An optical module is unlatched and pulled from its switch by a folding handle, which must lie clear of the two fibre ports when shut and swing down in front of them to open. Its axle is trapped in a groove 0.9 wide, 7.6 mm ahead of the cage stop and 0.6 above the body's underside. The nose between its legs is 12.2 wide, with a roof at 9.5 that begins 6.6 ahead of the stop, and neighbouring modules stand at 14.25 pitch. In about 90 degrees it must push a slider, whose face is 2 wide and leans 15 degrees, 2.9 mm rearward below the axle, without passing 1.7 below the underside or 10 ahead of the stop when shut. A 3.5 long tube joins its ends at the grip, where a finger pulls with 12.5 N; 200,000 handles are made a year.

Handle, axle and crank can be one bent wire, so nothing has to be joined at the pivot. I use hard-drawn 301 stainless, 0.7 thick, from a CNC wire former. Legs 13.2 apart make 13.9 overall; 1.0 wire on the same inside width would make 14.5 and foul the neighbours.

The legs rise straight for 6.85, then lean back 2.2 to put the bar over the nose's roof, out of the ports' way. In the middle of the axle a crank of 1.9 radius hangs down, 25 degrees forward when shut. It moves the slider 2.86 in 94 degrees and stays 0.05 inside the lower limit while the axle is centred; the groove's play can let it 0.05 past. Its straight part, 2.3 long, covers the slider's face.

All bends have a 0.7 radius on the wire's centre line, for one tool. The ends meet in the bar with a 0.1 gap. At 12.5 N the wire beside the tube sees 30 N·mm, about 900 MPa. Pressed down when open, it takes a set from about 11 N.

CAD program (CadQuery, mm):

```python
"""Bail."""

from math import cos, radians, sin
import cadquery as cq

WIRE, WIRE_R, WIRE_GAP = 0.7, 0.7, 0.1
BAIL_W, KNEE, BAR_HEIGHT, BAR_BACK = 13.2, 6.85, 9.7, 2.2
CRANK_R, CRANK_LEAN, CRANK_TOP_W, CRANK_W = 1.9, 25, 5, 3.2


def bail_corners():
    """The wire from one end, under the sleeve, round to the other; the axle lies on x."""
    lean = radians(CRANK_LEAN)
    half = [(WIRE_GAP / 2, BAR_BACK, BAR_HEIGHT), (BAIL_W / 2, BAR_BACK, BAR_HEIGHT), (BAIL_W / 2, 0, KNEE), (BAIL_W / 2, 0, 0),
            (CRANK_TOP_W / 2, 0, 0), (CRANK_W / 2, -CRANK_R * sin(lean), -CRANK_R * cos(lean))]
    return half + [(-x, y, z) for x, y, z in half[::-1]]


path = cq.Wire.makePolygon([cq.Vector(*p) for p in bail_corners()]).fillet(WIRE_R)

result = (
    cq.Workplane("YZ", origin=bail_corners()[0])
    .circle(WIRE / 2)
    .sweep(path, transition="transformed")
)
```
